This part joins a rotary table to the vertical shaft stub that turns a stage figure. The table's platter is 88 mm across and has a central 46 mm H9 register, 5 mm deep. Four M8 threads lie on a 67 mm circle, 13 mm deep. The stub stands on the same axis. It has a 19.95 mm spigot below a 22.2 mm shoulder, and is welded in for good.

The drive can stall at 9.5 N m in either direction. A 44.5 mm coupling hub sits higher on the stub and must clear the screw heads. Sixty are needed each year for indoor use.

Concentricity matters more than strength here: at stall, each of the four screws sees only 9,500 / (4 × 33.5) = 71 N. The disc is therefore turned from a sawn slice of S235, with its pilot true to its bore.

The 45.95 mm pilot enters the register by 3 mm and stops 2 mm above its floor, so the flat face seats on the platter. That face and the pilot stay unpainted, as a coat of paint could fill the pilot's 0.05 mm of play. The flange is 88 mm across, like the platter, and 6 mm thick.

With the pilot, the 20 mm bore is 9 mm long, which holds the stub upright for welding. The four 9 mm holes leave the centring to the pilot. M8 heads are 13 mm wide and reach in to a 27 mm radius, clear of the hub's 22.25 mm.

CAD program (build123d, mm):

```python
"""Drive disc."""

import math
from types import SimpleNamespace
from build123d import *

TUBE = 25.4  # square tube
PLATE = 6
LEAD_IN = 0.5
M8_CLEAR = 9
DECK_Z = TUBE + PLATE  # top of the lower plate
TURN = SimpleNamespace(
    length=170, width=92, height=55, cover=12, edge=2, slots=(23, 38), slot_w=5.5, slot_deep=4.6, channel=None,
    bore=28, bore_y=23, bore_z=26, end_gap=3, module=1, teeth=28, face=18, rack=72, seal_w=5, seal_h=3, seal_in=4, magnet=None,
    main=(60, 78, 10), main_z=42, foot=(15, 28, 7), foot_z=3.5, foot_register=22, hex=14, through=8,
    retainer=90, retainer_top=61, platter=88, platter_z=62, top=75, register=46, register_deep=5, circle=67, screw=8, efficiency=0.79,
    mount=110, mount_hole=10.5, counterbore=None, spare=(110, 57),
    port=9.73, port_pitch=0.907, port_deep=8, port_at=(36, 46.5), gallery=3, gallery_at=(28, 5), buffer=0,
    stop=20, stop_pitch=1.5, stop_out=37, stop_key=6, nut=26, nut_h=8, cover_screw=5, cover_screw_l=16, cover_screws=((39, 7), (18, 48)))
HEAD = SimpleNamespace(
    length=92, width=50, height=35, cover=9, edge=1, slots=(12, 25), slot_w=3.2, slot_deep=2.4, channel=4.2,
    bore=15, bore_y=12, bore_z=16, end_gap=1.5, module=0.8, teeth=18, face=9, rack=36.4, seal_w=2.6, seal_h=2, seal_in=1.8, magnet=(4, 2),
    main=(25, 37, 7), main_z=25, foot=(8, 16, 5), foot_z=1.5, foot_register=13, hex=8, through=4,
    retainer=46, retainer_top=36, platter=45, platter_z=36.5, top=44.5, register=20, register_deep=4, circle=32, screw=5, efficiency=0.7,
    mount=60, mount_hole=6.8, counterbore=(11, 6.5), spare=None,
    port=5, port_pitch=0.8, port_deep=6, port_at=(15, 29), gallery=2, gallery_at=(13, 4), buffer=4,
    stop=8, stop_pitch=1, stop_out=7, stop_key=4, nut=12, nut_h=5, cover_screw=3, cover_screw_l=12, cover_screws=((20.5, 4.5), (7.5, 30)))
GASKET = 0.5  # as the cover screws squeeze it
for t in (TURN, HEAD):
    t.pitch_r = t.module * t.teeth / 2
    t.travel = math.pi * t.pitch_r  # of each rack for half a turn
    t.half = t.length / 2 - t.cover  # half the barrel
    t.piston = 2 * (t.half - t.end_gap) - t.travel
    t.seal_x = t.piston / 2 - t.seal_in - t.seal_w / 2
    t.main_top = t.main_z + t.main[2]
    t.retainer_thread = t.main[1] + 4
    t.tapped = 2.5 * t.cover_screw  # depth of the cover screws' holes in the barrel
    t.stop_l = t.end_gap + t.cover + t.stop_out
    t.cover_thread = t.half + max(GASKET, t.buffer - t.end_gap + GASKET)  # where a stop's thread begins, from the middle
SPIGOT_HOLE = 20
PILOT, PILOT_PLAY = 3, 0.05  # of a disc in the H9 register of its platter
SPINDLE_TOP = 380  # its shoulder, under the spindle plate
SPINDLE_PLATE_T = 8
FOOT_Z = SPINDLE_TOP + SPINDLE_PLATE_T + PLATE  # top of the foot plate
POST_L = 1073
POST_TOP = FOOT_Z + POST_L
HEAD_Y = -38
SHELF_Z = POST_TOP + PLATE
UP = (Align.CENTER, Align.CENTER, Align.MIN)
CUT = Mode.SUBTRACT


def round_bar(d, z0, z1, mode=Mode.ADD):
    """A cylinder on the z axis of the piece that is being built."""
    with Locations((0, 0, z0)):
        Cylinder(d / 2, z1 - z0, align=UP, mode=mode)


def end_edges(part, *ends):
    """The round edges at the lowest (0) or highest (-1) end of a piece."""
    levels = part.edges().filter_by(GeomType.CIRCLE).group_by(Axis.Z)
    return [edge for end in ends for edge in levels[end]]


def both_sides(y, z):
    return [(y, z), (-y, z)]


def cover_screw_places(t):
    return [place for y, z in t.cover_screws for place in both_sides(y, z)]


def facing(origin, z_dir, x_dir=None):
    """The place of a piece whose z axis points along z_dir."""
    return Plane(origin=origin, z_dir=z_dir, x_dir=x_dir).location


X, Y, Z = Vector(1, 0, 0), Vector(0, 1, 0), Vector(0, 0, 1)
SIDES = (-1, 1)
TURN.place, TURN.rack_shift = Pos(0, 0, DECK_Z), -TURN.travel / 2  # against a stop
HEAD.place, HEAD.rack_shift = Pos(0, HEAD_Y, SHELF_Z) * Rot(0, 0, 180), 0  # in mid stroke
for t in (TURN, HEAD):
    t.racks = [t.place * Rot(0, 0, turn) * Pos(t.rack_shift, -t.bore_y, t.bore_z) for turn in (0, 180)]
    t.seals = [rack * facing((s * (t.seal_x - t.seal_w / 2), 0, 0), s * X) for rack in t.racks for s in SIDES]
    t.gaskets = [t.place * Pos(s * (t.half + GASKET / 2), 0, 0) for s in SIDES]
    t.screws = [t.place * facing((s * (t.length / 2 - t.cover_screw), y, z), s * X) for s in SIDES for y, z in cover_screw_places(t)]
    t.stops = [t.place * facing((t.end_gap - t.half, s * t.bore_y, t.bore_z), -X, Y) for s in SIDES]
    t.nuts = [stop * Pos(0, 0, t.end_gap + t.cover) for stop in t.stops]
    t.ports = [t.place * facing((-t.length / 2, s * t.port_at[0], t.port_at[1]), -X, -Z) for s in SIDES]
t = TURN
clearance = M8_CLEAR
bore = SPIGOT_HOLE

with BuildPart() as disc:
    round_bar(t.platter, 0, PLATE)
    round_bar(t.register - PILOT_PLAY, -PILOT, 0)
    chamfer(end_edges(disc, 0, -1), LEAD_IN)
    round_bar(bore, -PILOT, PLATE, CUT)
    with Locations((0, 0, PLATE)):
        with PolarLocations(t.circle / 2, 4):
            Hole(clearance / 2)

result = disc.part
```
